Outer link of a palletizing robot. Datum: elbow axis and the arm's middle plane; x along the arm, y up, z toward the motor.

- Elbow reducer: seat at z −18, spigot 200 × 45, twelve M10 on a 224 circle.
- Motor: seat at z 56, pilot 110, four M8 on a 145 circle.
- Wrist pivot at x 950: two bearings, 62 × 20, from 32 to 52 either side of the middle. A 60 mm tongue swings between them.
- Leads enter through a 48 mm hole at (188, 22) on the motor side, and leave just before the pivot.
- M16 stops: radius 156 at 225°, and (270, −18) at z −53.
- A third stop needs a striker at 285°, radius 180 to 210, reaching z −114.
- Loads: 50 kg, 210 beyond the pivot, at 10 m/s² sideways; 3,800 N m at the elbow.
- Low weight matters. 300 a year.

The sideways load bends and twists the link, and the leads want a way through it. A hollow box answers both. Cast in A356 it stays light, and hub, stops and striker come with it; sand moulds suit 300 a year.

The box is 104 mm wide with 9 mm walls. It is deepest at the elbow, where the moment is greatest, and tapers toward the pivot. A window through both sides supports the core and lets fingers reach the leads.

The end splits into a fork with a 66 mm gap for the 60 mm tongue. That slot takes away section just where the sideways load still has leverage. So the hollow narrows there to a throat of 54 × 76 mm, and belly and back grow to 12 mm or more.

The hub, 272 mm across, has its own core for the reducer. The fork's two bearing seats are bored right through from one side, so they share one axis.

CAD program (CadQuery, mm):

```python
"""Forearm."""

import math
import cadquery as cq

FORE_L = 950
DRAFT = 1.5
STOCK = 3  # left on cast faces that are machined
LEAD = 0.8  # chamfer at the mouth of a seat
EDGE = 0.5  # break on a cut edge that a hand meets
DRILL_POINT = 140

PITCH = {5: 0.8, 8: 1.25, 10: 1.5, 16: 2}
CLEARANCE = {6: 6.6}

SERVO_PILOT, SERVO_CIRCLE, SERVO_M = 110, 145, 8
# Lengths count from the face of the case's flange that is screwed down.
J3_FLANGE, J3_SPIGOT, J3_SPIGOT_L = 244, 200, 45
J3_CIRCLE, J3_BOLTS, J3_M = 224, 12, 10
J3_MOTOR = 74  # back to the motor's flange
MOTOR_WALL, MOTOR_TAP = 22, 13  # the motor's screws end blind, short of the grease
GREASE_M = 10
ZERO_PIN = 10
STOP_FOOT_D = 44
STOP_TAP = 34
STOP_SPIGOT, STOP_SPIGOT_L = 24, 6  # takes the shear off the screw
FORE_ROWS = [(40, -122, 125, 54, -50), (150, -70, 123, 54, -50), (260, -47, 118, 54, -50), (370, -37, 110, 54, -50),
             (480, -30, 102, 54, -50), (590, -28, 91, 54, -50), (700, -29, 78, 54, -50), (810, -32, 62, 54, -50), (920, -35, 35, 54, -50)]
FORE_WALL = 9
HUB_D, HUB_FAR, HUB_RIM, HUB_RECESS = 272, -54, 76, 216
J3_SEAT = -18
FORE_WINDOW_AT, FORE_WINDOW = (385, 37), (108, 50)
FORE_INLET, FORE_INLET_Z, FORE_INLET_ANGLE = (188, 22), 57, 132
FORE_BUFFER_R, FORE_BUFFER_Z, FORE_BUFFER_ANGLE = 156, -27, 225  # meets the elbow plate's stop 113 degrees down
UP_STOP_AT, UP_STOP_Z = (270, -18), -53  # meets the elbow plate's front crank 19 degrees up, 14 short of the upper rod's dead centre
FOLD_LUG_ANGLE, FOLD_LUG_TIP, FOLD_LUG_ROOT = 285, 40, (95, 125)
HORN_R, HORN_Z = (180, 210), -114  # the lug reaches over the elbow plate to the lower arm's buffer
FORE_CLAMP_AT = (812, 10)
FORE_CLAMP_Z = -32
FORK_X, FORK_GAP, FORK_W, FORK_D = 862, 66, 126, 96
THROAT, THROAT_X, THROAT_FLARE = (54, 76), 846, 30  # the hollow at the fork's root, which passes the forearm's clamp
WRIST_SEAT = 62
WRIST_COVER_CIRCLE = 78
FITTING_BORE = 48
FITTING_CIRCLE = 64
FITTING_FLANGE = 78
J3_ZERO_AT = (150, 60)  # the holes in plate and forearm line up with the forearm level
CLAMP_W, CLAMP_PITCH = 50, 33  # an elastomer clamp to DIN 3015-1, group 3
CLAMP_L = 30
WAYS = {"+X": (1, 0, 0), "+Z": (0, 0, 1), "-Z": (0, 0, -1)}


def polar(r, angle):
    return r * math.cos(math.radians(angle)), r * math.sin(math.radians(angle))


def shift(x, y, z=0):
    return cq.Location((x, y, z))


def turn(angle):
    return cq.Location((0, 0, 0), (0, 0, 1), angle)


def facing(x, y, z, out):
    """A place on a face; its z points out of the metal."""
    return cq.Location(cq.Plane(origin=(x, y, z), xDir=(0, 1, 0) if "X" in out else (1, 0, 0), normal=WAYS[out]))


def sunk(places, depth):
    return [p * shift(0, 0, -depth) for p in places]


def flipped(places):
    return [p * cq.Location((0, 0, 0), (1, 0, 0), 180) for p in places]


def ring(face, d, count, start=0):
    return [face * shift(*polar(d / 2, start + k * 360 / count)) for k in range(count)]


def belt(circles):
    """The outline of a belt laid anticlockwise round circles (x, y, r)."""
    runs = []
    for (x0, y0, r0), (x1, y1, r1) in zip(circles, circles[1:] + circles[:1]):
        way = math.atan2(y1 - y0, x1 - x0) - math.asin((r1 - r0) / math.hypot(x1 - x0, y1 - y0))
        right = cq.Vector(math.sin(way), -math.cos(way))
        runs.append((cq.Vector(x0, y0) + right * r0, cq.Vector(x1, y1) + right * r1))
    path = cq.Workplane("XY").moveTo(runs[0][0].x, runs[0][0].y)
    for (_, b), (c, _) in zip(runs, runs[1:] + runs[:1]):
        path = path.lineTo(b.x, b.y).tangentArcPoint(c, relative=False)
    return path.close().val()


def pad(w, h, r, x=0, y=0):
    return belt([(x + i * (w / 2 - r), y + j * (h / 2 - r), r) for i, j in ((1, 1), (-1, 1), (-1, -1), (1, -1))])


def disc(d, x=0, y=0):
    return cq.Wire.makeCircle(d / 2, cq.Vector(x, y, 0), cq.Vector(0, 0, 1))


def rounded(plane, *points):
    """A closed outline through (x, y) or (x, y, corner radius) points, of which the first is sharp."""
    path = plane.moveTo(*points[0])
    for before, (x, y, *r), after in zip(points, points[1:], points[2:] + points[:1]):
        if r:
            corner = cq.Vector(x, y)
            back = (cq.Vector(before[0], before[1]) - corner).normalized()
            onward = (cq.Vector(after[0], after[1]) - corner).normalized()
            reach = r[0] / math.tan(back.getAngle(onward) / 2)
            start = corner + back * reach
            path = path.lineTo(start.x, start.y).tangentArcPoint(corner + onward * reach, relative=False)
        else:
            path = path.lineTo(x, y)
    return path.close()


def slab(outline, below, above, edge=0, draft=DRAFT):
    """A cast plate: drafted both ways from its outline at z = 0, with rounded edges."""
    def half(height):
        body = cq.Workplane("XY").add(outline).toPending().extrude(height, taper=draft)
        return body.faces(">Z").edges().fillet(edge) if edge else body

    if not below:
        return half(above)
    lower = half(below).mirror("XY")
    return half(above).union(lower) if above else lower


def drafted(width, height, draft=DRAFT):
    """What the draft leaves of a cast width at a height."""
    return round(width - 2 * height * math.tan(math.radians(draft)), 1)


def blend(casting, feature, radius):
    """Adds a feature and fillets the corners where it has met the casting."""
    old = cq.Compound.makeCompound(casting.edges().vals() + feature.edges().vals())

    def is_new(edge):
        return cq.Vertex.makeVertex(*edge.positionAt(0.5).toTuple()).distance(old) > 0.01

    return casting.union(feature).edges().filter(is_new).fillet(radius)


def turned(*profile):
    """A body of revolution about z from (diameter, z) or (diameter, z, corner radius) points."""
    return rounded(cq.Workplane("XZ"), *[(d / 2, *rest) for d, *rest in profile]).revolve(360, (0, 0, 0), (0, 1, 0))


def beam(rows, corner):
    """A box girder lofted through rows (x, y0, y1, z1, z0), drafted from the parting at z = 0, with round corners."""
    lean, sections = math.tan(math.radians(DRAFT + 0.5)), []
    for x, y0, y1, z1, z0 in rows:
        up, down = z1 * lean, -z0 * lean
        section = rounded(cq.Workplane("YZ", origin=(x, 0, 0)),
                          (y1, 0), (y1 - up, z1, corner), (y0 + up, z1, corner),
                          (y0, 0), (y0 + down, z0, corner), (y1 - down, z0, corner))
        sections.append(section.val())
    return cq.Workplane(obj=cq.Solid.makeLoft(sections))


def cutters(at, *profile):
    """A turned cutter at each of its places."""
    shape = turned(*profile).val()
    return [shape.moved(place) for place in at]


def pocket(at, d, depth=0, above=0, point=0):
    """A plain round cut; above is stock over the place, which is cleared too, and point the cone that a twist drill leaves in the floor."""
    return cutters(at, (0, above), (d, above), (d, -depth), (0, -depth - point))


def seat(at, d, depth):
    """A fitting bore."""
    return cutters(at, (0, 0), (d + 2 * LEAD, 0), (d, -LEAD), (d, -depth), (0, -depth))


def lead(at, d):
    """A bore's chamfer."""
    return cutters(at, (0, 0), (d + 2 * LEAD, 0), (d, -LEAD), (0, -LEAD))


def tap_drill(m):
    return round((m - PITCH[m]) * 10 + 0.01) / 10


def holes(at, m, depth):
    return pocket(at, CLEARANCE[m], depth)


def tapped(at, m, depth, through=False):
    if through:
        return pocket(at, m, depth)
    pilot, end = tap_drill(m), -depth - 3 * PITCH[m]
    point = pilot / 2 / math.tan(math.radians(DRILL_POINT / 2))
    return cutters(at, (0, 0), (m, 0), (m, -depth), (pilot, -depth), (pilot, end), (0, end - point))


def machine(part, cuts):
    """Takes the listed features off a part."""
    return part.cut(cq.Workplane("XY").newObject(cuts))


def motor_seat(face, plug_circle, plug):
    """Pilot, screws and two grease plugs in the wall that bears a servo. The pilot is bored from inside, in line with the reducer's seat."""
    return [*seat(flipped(sunk([face], MOTOR_WALL)), SERVO_PILOT, MOTOR_WALL + STOCK + 1),
            *pocket([face], SERVO_PILOT - 0.5, 5), *lead([face], SERVO_PILOT),
            *tapped(ring(face, SERVO_CIRCLE, 4, 45), SERVO_M, MOTOR_TAP),
            *tapped(ring(face, plug_circle, 2, 90), plug, MOTOR_WALL, True)]


def stop_seats(at, depth=STOP_TAP, point=0):
    """The pilot and the thread for a stop's sleeve."""
    return [*pocket(at, STOP_SPIGOT, STOP_SPIGOT_L + 0.5, point=point), *tapped(at, 16, depth, True)]


def clamp_screws(face):
    return [face * shift(0, k * CLAMP_PITCH / 2) for k in (-1, 1)]


def cast_rim(at, d, height, draft=DRAFT):
    """The broken edge of a round cast boss that is faced at a height over its widest place."""
    rim = drafted(d, height, draft)
    return cutters(at, (rim - 4 * EDGE, EDGE), (rim + 4 * EDGE, -3 * EDGE), (rim + 12 * EDGE, EDGE))


def fitting_screws(face):
    return [face * shift(*polar(FITTING_CIRCLE / 2, angle)) for angle in (70, 110, 250, 290)]


J3_CASE_FACE = facing(0, 0, J3_SEAT, "-Z")
J3_MOTOR_FACE = shift(0, 0, J3_SEAT + J3_MOTOR)
J3_CASE_SCREWS = ring(J3_CASE_FACE, J3_CIRCLE, J3_BOLTS, 180 / J3_BOLTS)
INLET_FACE = shift(*FORE_INLET, FORE_INLET_Z) * turn(FORE_INLET_ANGLE)
FORK_FACES = [facing(FORE_L, 0, FORK_W / 2, "+Z"), facing(FORE_L, 0, -FORK_W / 2, "-Z")]
FORK_TAPS = [p for face in FORK_FACES for p in ring(face, WRIST_COVER_CIRCLE, 4, 45)]
FORE_BUFFER = turn(FORE_BUFFER_ANGLE) * facing(FORE_BUFFER_R, 0, FORE_BUFFER_Z, "+X")
UP_STOP = facing(*UP_STOP_AT, UP_STOP_Z, "-Z")
FORE_CLAMP_SCREWS = clamp_screws(facing(*FORE_CLAMP_AT, FORE_ROWS[-1][-1], "-Z"))
FORE_CUTS = [
    *pocket([J3_CASE_FACE], J3_FLANGE + 6, above=J3_SEAT - HUB_FAR + 1),
    *seat([J3_CASE_FACE], J3_SPIGOT, J3_SPIGOT_L + 3),
    *tapped(J3_CASE_SCREWS, J3_M, 23),
    *pocket([J3_MOTOR_FACE], 186, above=STOCK + 1),
    *motor_seat(J3_MOTOR_FACE, 160, GREASE_M),
    *pocket([INLET_FACE], 90, above=STOCK + 1), *pocket([INLET_FACE], FITTING_BORE, 16),
    *tapped(fitting_screws(INLET_FACE), 5, 14, True),
    *pocket(FORK_FACES, FORK_D + 2, above=STOCK + 1),
    *pocket(FORK_FACES[:1], WRIST_SEAT - 0.5, FORK_W / 4), *lead(FORK_FACES[:1], WRIST_SEAT),
    *seat(FORK_FACES[1:], WRIST_SEAT, FORK_W + 1),
    *tapped(FORK_TAPS, 5, 12),
    *pocket([UP_STOP], 50, above=STOCK + 1), *stop_seats([UP_STOP]),
    *pocket([facing(*J3_ZERO_AT, HUB_FAR, "-Z")], ZERO_PIN, 16), *holes(FORE_CLAMP_SCREWS, 6, 20),
]
FORE_EDGES = [*cast_rim(FORK_FACES, FORK_D, FORK_W / 2), *cast_rim([INLET_FACE], FITTING_FLANGE + 10, 9, 8),
              *cast_rim([UP_STOP], STOP_FOOT_D + 3, 20), *lead([facing(0, 0, HUB_FAR, "-Z")], J3_FLANGE + 6)]
FORE_TIES = [shift(x, y, 55) for x, y in ((165, 98), (330, -14), (770, 22))]  # for the hold-down screws
FORE_HOLES = holes(FORE_TIES + flipped(sunk(FORE_TIES, 110)), 6, 22)
FORE_WALLS = [slab(pad(76, 80, 10), 0, STOCK + 2, draft=0).val().moved(FORE_BUFFER)]
FORE_WALL_TAPS = stop_seats([FORE_BUFFER], FORE_BUFFER_R - J3_FLANGE / 2 - 2, 0.3 * STOP_SPIGOT)


def forearm_body():
    floor = J3_SEAT + J3_MOTOR + STOCK
    hub = turned((0, HUB_FAR), (HUB_D - 3, HUB_FAR, 4), (HUB_D, 0), (HUB_D - 3, floor - 1, 4), (HUB_D - 22, floor + 2, 4), (HUB_D - 28, HUB_RIM, 4),
                 (HUB_RECESS + 6, HUB_RIM, 4), (HUB_RECESS, floor, 4), (0, floor))
    arm = blend(beam(FORE_ROWS, 12), hub, 10)
    arm = blend(arm, slab(disc(FORK_D, FORE_L), FORK_W / 2 + STOCK, FORK_W / 2 + STOCK), 4)
    arm = arm.union(slab(disc(88, *FORE_INLET), 0, 9 + STOCK, draft=8).translate((0, 0, FORE_INLET_Z - 9)))
    root, top = HUB_D / 2 - 18, FORE_BUFFER_R + STOCK - 4
    buffer = slab(belt([(root, -36, 4), (top, -21, 4), (top, 21, 4), (root, 36, 4)]), -HUB_FAR - 1, 0)
    arm = arm.union(buffer.rotate((0, 0, 0), (0, 0, 1), FORE_BUFFER_ANGLE))
    arm = arm.union(slab(disc(STOP_FOOT_D + 3, *UP_STOP_AT), 20 + STOCK, 0).translate((0, 0, UP_STOP_Z + 20)))

    # The lug under the hub, with its horn
    inner, outer = HORN_R[0] + 6, HORN_R[1] - 6
    lug = belt([(100, 6, 6), (outer, 6, 6), (outer, FOLD_LUG_TIP, 6), (*FOLD_LUG_ROOT, 6)])
    horn = belt([(inner, 6, 4.5), (outer, 6, 4.5), (outer, FOLD_LUG_TIP, 4.5), (inner, FOLD_LUG_TIP + 13, 4.5)])
    for part in (slab(lug, -HUB_FAR - 1, 0, 2), slab(horn, -HORN_Z - 44, 0, 2).translate((0, 0, -44))):
        arm = arm.union(part.rotate((0, 0, 0), (0, 0, 1), FOLD_LUG_ANGLE))
    return arm


def forearm_throat():
    """The funnel to which the hollow narrows, so that belly and back thicken into the fork's root"""
    y, w, h = FORE_CLAMP_AT[1], THROAT[0] / 2, THROAT[1] / 2
    flare = THROAT_X * math.tan(math.radians(THROAT_FLARE))
    rows = [(x, y - w - more, y + w + more, h + more, -h - more) for x, more in ((0, flare), (THROAT_X, 0), (FORE_L, 0))]
    return beam(rows[:2], 6).union(beam(rows[1:], 6))


def girder_room():
    """The cored hollow of the girder, with its windows and the fork's slot"""
    rows = [(x, y0 + FORE_WALL, y1 - FORE_WALL, min(near - FORE_WALL, 28 + (920 - x) / 7), max(far + FORE_WALL, -28 - (920 - x) / 7))
            for x, y0, y1, near, far in FORE_ROWS]
    slot = cq.Workplane("XY").box(170, 150, FORK_GAP, centered=(False, True, True)).edges("|Y").fillet(10)
    return (
        beam(rows, 6)
        .intersect(forearm_throat())
        .cut(cq.Workplane("XY").circle(HUB_D / 2).extrude(HUB_RIM, both=True))
        .cut(slab(disc(STOP_FOOT_D, *UP_STOP_AT), 0, STOP_TAP - 2).translate((0, 0, UP_STOP_Z)))
        .cut(slab(pad(CLAMP_L + 4, CLAMP_W + 6, 4, *FORE_CLAMP_AT), 0, 16).translate((0, 0, FORE_CLAMP_Z - 16)))
        .union(slot.translate((FORK_X, 0, 0)))
        # The window through both sides, and the fork's eye
        .union(slab(pad(*FORE_WINDOW, 22, *FORE_WINDOW_AT), 80, 80))
        .union(slab(disc(WRIST_SEAT - 2 * STOCK + 1, FORE_L), 85, 85))
    )


def hub_room():
    """The elbow reducer's room"""
    bore, pilot, floor = J3_SPIGOT - 2 * STOCK, SERVO_PILOT - 4 * STOCK, -J3_MOTOR + MOTOR_WALL
    room = turned((0, 65), (J3_FLANGE - 3, 65), (J3_FLANGE, STOCK), (bore, STOCK), (bore, -J3_SPIGOT_L + 2), (bore - 16, floor, 5), (pilot, floor),
                  (pilot, -J3_MOTOR - STOCK), (pilot - 4, -J3_MOTOR - 35), (0, -J3_MOTOR - 35))
    return cq.Workplane(obj=room.val().moved(J3_CASE_FACE))


arm = forearm_body().cut(girder_room()).cut(hub_room())
arm = machine(arm, FORE_HOLES + FORE_CUTS + FORE_WALLS + FORE_WALL_TAPS)
result = machine(arm, FORE_EDGES)
```
